Please design the short bar that gathers the two inner rails of a shoe rack's shelf and passes their load to the two outer rails.

All the rails are 10 mm mild steel tube with a 0.5 mm wall, and everything lies in one plane. From the bar's middle, the outer rails' centre lines are at ±142 mm, square to the bar. The inner rails meet one side of it at ±47.3 mm, and their ends are already shaped to a 10 mm round. At proof load, with all of it on these two, each presses down with 24.5 N.

The inner rails are closed at both ends by the bars, so their air and wash water can only leave through your part. The outer rails have a 3 mm opening where the bar meets them. The shelf is baked after joining, and wet shoes lie on it. 180,000 a year, as cheap as possible.

The inner rails fit a 10 mm round, so the bar is the same 10 x 0.5 mm mild steel tube. Like walls also weld best. Strength is no problem: 24.5 N at 94.7 mm from the outer rail is 2.3 Nm, or 69 MPa.

The ends decide whether it can be welded. Sawn square, they would stand 2 mm off the round rail above and below, four times the wall. A 10 mm cutter therefore notches each end. A full notch would be 5 mm deep and run out to feather edges that burn away. I stop at 2.5 mm, which leaves blunt ears and a gap of 0.6 mm at most. The bar is 279 mm long over the ears.

Two 3 mm vents, drilled through one wall at ±47.3 mm, open the inner rails into the bar, which empties through its own open ends. It is powder coated with the shelf.

The part in OpenSCAD (millimetres):

```openscad
// Cross bar. Between the outer rails; its vents face the inner rails, toward +Z.

$fn = 96;

DEPTH = 300;
LEG_D = 16;
LEG_Y = (DEPTH - LEG_D) / 2;
RAIL_D = 10;
RAIL_WALL = 0.5;
RAIL_PITCH = 2 * LEG_Y / 3;
WELD_NOTCH = 2.5;  // depth of the saddle at a welded tee
VENT_D = 3;  // under each welded tee

// A length of shelf tube, centred along X.
module shelf_tube(length) {
    rotate([0, 90, 0])
        linear_extrude(height = length, center = true)
            difference() {
                circle(d = RAIL_D);
                circle(r = RAIL_D / 2 - RAIL_WALL);
            }
}

// Shelf tube with a saddle at each end, for two like tubes along Z that stand span apart.
module notched_tube(span) {
    difference() {
        shelf_tube(span - RAIL_D + 2 * WELD_NOTCH);
        for (x = [-span / 2, span / 2])
            translate([x, 0, 0])
                cylinder(h = 2 * RAIL_D, d = RAIL_D, center = true);
    }
}

module vents() {
    for (x = [-RAIL_PITCH / 2, RAIL_PITCH / 2])
        translate([x, 0, 0])
            cylinder(h = RAIL_D, d = VENT_D);
}

difference() {
    notched_tube(2 * LEG_Y);
    vents();
}
```
